The fingers turn a blower's crank by this piece, which must spin freely so that it doesn't rub the skin. 200,000 a year.

It goes on a glass-filled nylon pin. From the elbow's flat face, 7.4 mm across, the pin runs 23.4 mm to its head. It is 4.4 mm thick near the elbow, with a 45° root 0.4 mm high, and tapers to 3.9 mm at the head. The head is split by a 1.1 mm slit, so its halves can be squeezed together. It is 4.8 mm wide across the halves and 3.9 mm the other way.

Your piece is pushed on over the head by hand and has to stay there. It turns at 140 rpm without grease and takes a sideways jerk of 30 N now and then. Expect sooty, damp hands.

A plain sleeve does the job. At 23 mm it leaves 0.4 mm of end play between elbow and head.

The bore follows the pin's taper with 0.2 mm of play: 4.6 mm at the elbow, 4.1 mm at the head. The taper is also the 0.6° of draft that the core pin needs. The 4.8 mm head is 0.7 mm wider than the bore's small end. Its slit can close by 1.1 mm, so it passes and then catches about 0.35 mm on each side. A 45° countersink at the elbow end clears the pin's root.

Outside, the sleeve is 7.8 mm across at the elbow, close to the elbow's own 7.4 mm, and the free end is rounded by 0.6 mm for the fingers. The wall is 1.6 mm.

PP is tough enough to give a little as it snaps on, slides dry on nylon and takes no harm from damp.

The part in FreeCAD (millimetres):

```python
"""Knob."""

import math

import FreeCAD as App
import Part
from FreeCAD import Vector

PIN_DRAFT = 0.6
PLAY = 0.2
KNOB_L = 23
KNOB_D = 7.8
CRANK_PIN_D = 4.4
PIN_ROOT = 0.4


def drafted_pin(radius, length, draft):
    return Part.makeCone(radius, radius - length * math.tan(math.radians(draft)), length)


knob = drafted_pin(KNOB_D / 2, KNOB_L, PIN_DRAFT)
top_edges = [e for e in knob.Edges if e.BoundBox.ZMin > KNOB_L / 2]
knob = knob.makeFillet(0.6, top_edges)

pin_hole = drafted_pin((CRANK_PIN_D + PLAY) / 2, KNOB_L, PIN_DRAFT)
root_relief = drafted_pin((CRANK_PIN_D + PLAY) / 2 + PIN_ROOT, 1, 45)  # clears the pin's root

result = knob.cut(pin_hole).cut(root_relief)
Part.show(result)
```
